On each side of a miniature camera gimbal, a cover has to close the wire channel in the fork's arm and hold a 12 mm motor or pivot in its bore. With the bore's axis on the arm's outer face as datum (x aft, y vertical), the arm is a 15 mm disc that runs into an 11 mm high bar ending at x = 15.4; 1.6 mm countersunk screws go into the motor or pivot at (0, ±3.4) and into the arm at (10.3, ±3.3). A trim cap then lies flat over the screws, with a hollow 1 mm deep and about 8.8 mm wide at the centre, a 1.2 mm self-forming screw on the axis that reaches 2.1 mm below the hollow's roof, and a 1.2 mm peg at (12.8, 0). The motor's torque is 2 mN m, and both sides together take 10,000 a year.

At 2 mN m the two screws beside the axis see about 0.3 N each, so strength hardly matters. Thinness does, because the cover adds to the gimbal's swing. A moulded PA6-GF30 plate of 1.1 mm is enough.

Its outline copies the arm's, with a 0.3 mm bevel on the outer edge. The four countersinks are 3 mm wide and 0.6 mm deep, which leaves 0.5 mm under each head. The cap lies flat only over low heads: a standard M1.6 head (ISO 7046) is up to 1 mm high and would stand up to 0.3 mm proud, and sinking it deeper would leave only 0.2 mm under it. So the screws must be ordered with 90° heads at most 3 mm wide and 0.7 mm high.

The cap's centre screw needs more thread than 1.1 mm. A 3.2 mm boss rises 1 mm into the cap's hollow, so plate and boss together give the screw its full 2.1 mm. The pilot hole is 1.02 mm. A 1.6 mm hole takes the peg loosely, to stop the cap from turning.

The plate is symmetrical about its long axis, so one mould serves left and right. Its back is flat and forms the parting face, and no slide is needed.

The model, in build123d:

```python
"""Side cover. It closes a channel, and keeps the tilt motor or the pivot in its bore; z = 0 lies on the yoke. Its screws and its boss lie under the cap"""

from build123d import *

UP = (Align.CENTER, Align.CENTER, Align.MIN)
SIDES = (-1, 1)
YOKE_DISC_D = 15
YOKE_H = 11
SIDE_T, SIDE_END, SIDE_BEVEL, SIDE_SCREW = 1.1, 15.4, 0.3, (10.3, 3.3)
HUBCAP_RISE = 1
HUBCAP_PIN = (1.2, 3, 2.3, 0.6)  # its central screw: thread, length, head's diameter and height
HUBCAP_BOSS, HUBCAP_PEG = 3.2, (12.8, 1.2, 0.8)  # the screw's boss; x, diameter and length of the peg that keeps the cap from turning
SERVO_BASE_PITCH = 6.8


def yoke_side(d=YOKE_DISC_D, high=YOKE_H, end=SIDE_END):
    """The outline of a yoke arm, or of what covers it, in x and y."""
    with BuildSketch(mode=Mode.PRIVATE) as side:
        Circle(d / 2)
        Rectangle(end, high, align=(Align.MIN, Align.CENTER))
    return side.sketch


with BuildPart() as part:
    extrude(yoke_side(), SIDE_T)
    chamfer(part.edges().group_by(Axis.Z)[-1], SIDE_BEVEL)
    with Locations((0, 0, SIDE_T)):
        Cylinder(HUBCAP_BOSS / 2, HUBCAP_RISE, align=UP)
        with Locations([(0, s * SERVO_BASE_PITCH / 2) for s in SIDES] + [(SIDE_SCREW[0], s * SIDE_SCREW[1]) for s in SIDES]):
            CounterSinkHole(0.9, 1.5, counter_sink_angle=90)
        with Locations((HUBCAP_PEG[0], 0)):
            Hole(HUBCAP_PEG[1] / 2 + 0.2)
    Hole(0.85 * HUBCAP_PIN[0] / 2)

result = part.part
```
